- A drive wheel is clamped on its axle by one M6 screw in the axle's end. This part passes the clamping force from the wheel's hub to the inner ring of the bearing behind it.
- Datum: the bearing ring's outer face. The hub's face lies 21.4 mm outward from it.
- Axle: 14.97 mm in diameter. Its bearing seat, 15.01 mm, begins just outside the bearing.
- Bearing 6002: inner ring 15 mm bore, 20.4 mm outside; its seal begins there.
- Around the first 2.5 mm is a fixed lip with a 28 mm bore. The part turns inside it.
- Clamping force: up to 10 kN.
- Close to the floor, wet from mopping.
- Make 40 a year.

Length is the one size that matters here: 21.4 mm, with both ends faced square, since it sets where the wheel runs. A coating would add to it, so the sleeve is plain stainless 303, which also stands the mopping water and turns freely.

The outside is 20 mm. That covers nearly all of the bearing's inner ring but stays off its seal, and it leaves 4 mm to the fixed lip.

The bore is 15.2 mm. It slips over the axle and also clears the 15.01 mm bearing seat, which reaches a little way into the sleeve. A closer bore could bind there before the faces meet.

The ring between has an area of 133 mm², so 10 kN presses it with 75 MPa, far below yield. It is drilled and turned from the bar, then faced to length and tumbled to take off the burrs.

The model, in build123d:

```python
"""Wheel sleeve. Between the wheel's hub and the bearing's inner ring."""

from build123d import *

RAIL_Y = 175
TRACK = 460
WHEEL_HUB = 50
ARM_T = 22.2
ARM_Y = RAIL_Y + ARM_T / 2
BEARING_BORE = 15
ARM_LIP = 2.5
WHEEL_AT = ARM_Y - TRACK / 2
COLLAR_D = 20
UP = (Align.CENTER, Align.CENTER, Align.MIN)
SLEEVE_L, SLEEVE_BORE = ARM_LIP - WHEEL_AT - WHEEL_HUB / 2, BEARING_BORE + 0.2

with BuildPart() as sleeve:
    Cylinder(COLLAR_D / 2, SLEEVE_L, align=UP)
    Hole(SLEEVE_BORE / 2)

result = sleeve.part
```
